- Surrounds the filler neck of an oil tank that lies just under a cabinet's top cover. It catches what is spilled in filling, and keeps fingers and oil out of the cabinet.
- Datum: the upper face of the tank's lid, 2 mm sheet in 304, and the neck's axis.
- Neck: 44 in diameter, 22 high. On it sits a screw cap, 48 in diameter, its top at 44. The cap is turned by hand, so fingers must fit round it.
- Top cover: underside at 42.8, with a 98 hole on the same axis. It is lifted off for service and must not rest on the well.
- Room: the lid's nearest edge is 60 from the axis.
- The joint to the lid must hold oil.
- Thermal oil, normally near room temperature, 80 °C at most. No load.
- 400 a year.

What is needed is a wall round the neck, from the lid almost to the cover. I saw it from stock stainless tube, 104 x 2, and weld it to the lid; in 304 it matches the lid and needs no coating.

Its 100 mm bore leaves 26 mm round the cap, enough for fingers. The cover's 98 mm hole is slightly smaller than the bore, so drips from its edge fall inside the well and the tube's sawn edge is hidden. Outside, 8 mm of lid remain for the weld at the nearest edge.

At 42 mm high the well ends 0.8 mm under the cover. The cover can't catch on it, and no finger gets through the gap.

Up to the neck's rim it holds (π / 4) x (100² − 44²) x 22, about 0.14 L. If more is spilled while the cap is off, it runs into the tank and not into the cabinet.

The model, in build123d:

```python
"""Filler well."""

from build123d import *

WELL_D, WELL_WALL, WELL_H = 104, 2, 42  # round each filler: room for the fingers, and it catches spills


def turn(*points, mode=Mode.ADD):
    """Revolves the outline (radius, z) about z."""
    revolve(Face(Wire.make_polygon([(r, 0, z) for r, z in points])), Axis.Z, mode=mode)


def holes(d, spots):
    """Through holes along z."""
    with Locations(*spots):
        Hole(d / 2)


d = WELL_D
bore = WELL_D - 2 * WELL_WALL
t = WELL_H
hole = 0
spots = ()

with BuildPart() as disc:
    turn((bore / 2, 0), (d / 2, 0), (d / 2, t), (bore / 2, t))
    if hole:
        holes(hole, spots)

result = disc.part
```
